A humanoid's forearm needs a slim cover in two halves; yours is the outer one, on the +y side of y = 0. Datum: wrist centre, z up the forearm.

What lies inside: a metal blade along the axis, with a 3.4 mm hole along y at z = 33, where its face is at y = 4.5; two wrist drives that reach 23.2 mm from the axis at z = 74; and, from z = 208 up, a 46 mm round drive housing that the cover turns round by ±90 degrees. The inner half is screwed to the blade and can send a screw across at x = -15, z = 186. Above z = 229 the elbow cover begins, 58 mm across, and yours should run into it neatly. At the lower end a cuff of 47.4 mm bore is glued round the last 4 mm, from z = 16 to 20.

Visitors touch it. Painted, indoors, 120 a year.

The drives set the thickness. At z = 74 they reach 23.2 mm from the axis, and I want the arm slim there, 51 mm across. A wall of 1.6 mm leaves 0.8 mm of air; 2 mm would halve that. PA12 powder printing makes such a wall in a long half tube and forms the screw posts with it. Paint follows.

The outside is a taper with a slight swell: 47 mm at z = 16, 51 mm at z = 70, 54 mm at z = 130 and 57 mm at z = 228. A straight taper would be 49.7 mm at z = 74 and leave the drives less than 0.1 mm of air. The lower end slips into the cuff with up to 0.2 mm all round for glue, and the upper end stops 1 mm short of the elbow cover.

No screw head shows on this half. Two 9 mm posts reach inward, one to the blade's face at z = 33 and one to the joint at z = 186. Each has a 2.3 mm hole, 8.5 mm deep, for a tapping screw that comes through from the inner half.

The model, in CadQuery:

```python
"""Forearm shell outer."""

import math
import cadquery as cq

TAPPING_PILOT = 2.3
WALL = 2
POST_D = 10  # screw posts in the shells
FOREARM_ROWS = [(16, 23.5), (70, 25.5), (130, 27), (228, 28.5)]  # height, radius
FOREARM_TIE, WRIST_SCREW_Z = (-15, 186), 33


def even(rows, count):
    """Rows at even steps, on curves that pass through the given ones and never overshoot them."""
    steps = [math.dist(a, b) for a, b in zip(rows, rows[1:])]
    rates = [[(v - u) / h for u, v in zip(a, b)] for a, b, h in zip(rows, rows[1:], steps)]
    slopes = [rates[0], *([2 * p * q / (p + q) if p * q > 0 else 0 for p, q in zip(a, b)] for a, b in zip(rates, rates[1:])), rates[-1]]
    out = []
    for i in range(count):
        s, k = i * sum(steps) / (count - 1), 0
        while k < len(steps) - 1 and s > steps[k]:
            s, k = s - steps[k], k + 1
        t, h = s / steps[k], steps[k]
        out.append([
            (1 + 2 * t) * (1 - t) ** 2 * a + t * (1 - t) ** 2 * h * p + t * t * (3 - 2 * t) * b + t * t * (t - 1) * h * q
            for a, b, p, q in zip(rows[k], rows[k + 1], slopes[k], slopes[k + 1])
        ])
    return out


def cross_section(z, radius):
    """A round section at height z."""
    angles = [math.pi * (1 + (2 * k + 1) / 28) for k in range(28)]
    points = [cq.Vector(radius * math.cos(t), radius * math.sin(t), z) for t in angles]
    edge = cq.Edge.makeSpline(points, periodic=True, parameters=list(range(29)))
    return cq.Wire.assembleEdges([edge])


def skin(rows, wall=0, count=8):
    """A smooth solid lofted through rows. With wall: the room inside it, which runs out of the bottom and top."""
    laid = [[z, radius - wall] for z, radius in even(rows, count)]
    if wall:
        for end, inner in ((laid[0], laid[1]), (laid[-1], laid[-2])):
            share = 0.2 / abs(end[0] - inner[0])
            end[:] = [a + (a - b) * share for a, b in zip(end, inner)]
    return cq.Workplane(obj=cq.Solid.makeLoft([cross_section(*row) for row in laid]))


tie = cq.Workplane("XZ", origin=(FOREARM_TIE[0], 0, FOREARM_TIE[1]))
wrist = cq.Workplane("XZ", origin=(0, 4.5, WRIST_SCREW_Z))

# the room leaves the screw posts standing
room = (
    skin(FOREARM_ROWS, WALL - 0.4)
    .cut(tie.circle((POST_D - 1) / 2).extrude(40, both=True))
    .cut(wrist.circle((POST_D - 1) / 2).extrude(-30))
)

# one half of the shell, in which the screws bite
result = (
    skin(FOREARM_ROWS)
    .cut(room)
    .intersect(cq.Workplane("XY").box(100, 100, 300, centered=(True, False, False)))
    .cut(tie.circle(TAPPING_PILOT / 2).extrude(-8.5))
    .cut(wrist.circle(TAPPING_PILOT / 2).extrude(-8.5))
)
```
